Design the piece that carries a mixing head in front of a vertical module's fixed cover, from a moving steel saddle behind it. From the module's centre line, the saddle offers flat wings from 34 to 60 mm at each side, 78 mm high, with M5 threads at 48 mm to either side and 26 mm above and below the middle. The cover is 63 mm wide and stands 44.2 mm ahead of the saddle's face; its screw heads stand out another 1.7 mm and are passed at the bottom of the stroke.

The head's plate has M5 screws 20 mm to either side, 18 mm above and 14 mm below the middle. It comes off for cleaning and must find its place again. Head and payload weigh 10 kg, 92 mm ahead of the saddle. Forty a year.

The head sits in front of a cover that the saddle lies behind, so the part is a U that reaches round it. Milled from one block of 6061, it has no joints of its own that could slip.

It is 120 mm wide, 78 mm high and 56 mm deep. The slot is 68 mm wide, 2.5 mm clear of the cover at each side. The web is 9 mm thick, so its inside stands 47 mm ahead of the saddle: 2.8 mm off the cover and 1.1 mm off its screw heads.

The arms are 26 mm thick and match the saddle's wings. Long M5 screws run through them from counterbores in front. The load's moment is 98 x 0.092 = 9 N m; over the 52 mm between the screws it pulls the upper two with 173 N together.

The web has four M5 threads for the head's plate and two reamed 4.98 mm holes, which grip 5 mm pins. The pins, set 33 mm apart in height, bring the head back to its place.

The model, in CadQuery:

```python
"""Z slider."""

from itertools import product

import cadquery as cq


def pm(half, centre=0):
    """Two places, either side of a centre."""
    return (centre - half, centre + half)


def grid(*spans):
    """Every point of a pattern."""
    return list(product(*spans))


CLEARANCE = {3: 3.4, 4: 4.5, 5: 5.5, 6: 6.6, 8: 9}
COUNTERBORE = {3: 6, 4: 8, 5: 10, 6: 11}
LEAD_IN = 0.5
PIN_SEAT = 4.98
Z_BACK = 6
Z_BLOCK_H = 16
SLIDER_Z, SLIDER_W, SLIDER_H, Z_SADDLE_T = 1269, 120, 78, 8
Z_SADDLE_Y = -(Z_BACK + Z_BLOCK_H + Z_SADDLE_T)
SLIDER_FRONT_Y, SLIDER_WEB, SLIDER_GAP, SLIDER_HOLES = -86, 9, 68, grid(pm(48), pm(26))
HEAD_PLATE_HOLES = grid(pm(20), (1255, 1287))
HEAD_PINS = ((-8, 1242), (8, 1275))


def make_z_slider():
    """Reaches round the module's cover. Its origin is the middle of its front face; y runs back to the saddle's face, at 56."""
    deep = Z_SADDLE_Y - SLIDER_FRONT_Y
    gap = (
        cq.Workplane("XZ", origin=(0, SLIDER_WEB, 0))
        .rect(SLIDER_GAP, SLIDER_H)
        .extrude(-(deep - SLIDER_WEB))
    )
    return (
        cq.Workplane("XZ")
        .rect(SLIDER_W, SLIDER_H)
        .extrude(-deep)
        .cut(gap)
        .pushPoints(SLIDER_HOLES)
        .cboreHole(CLEARANCE[5], COUNTERBORE[5], 8)
        .pushPoints([(x, z - SLIDER_Z) for x, z in HEAD_PLATE_HOLES])
        .hole(5)
        .pushPoints([(x, z - SLIDER_Z) for x, z in HEAD_PINS])
        .cskHole(PIN_SEAT, PIN_SEAT + 2 * LEAD_IN, 90)
    )


result = make_z_slider()
```
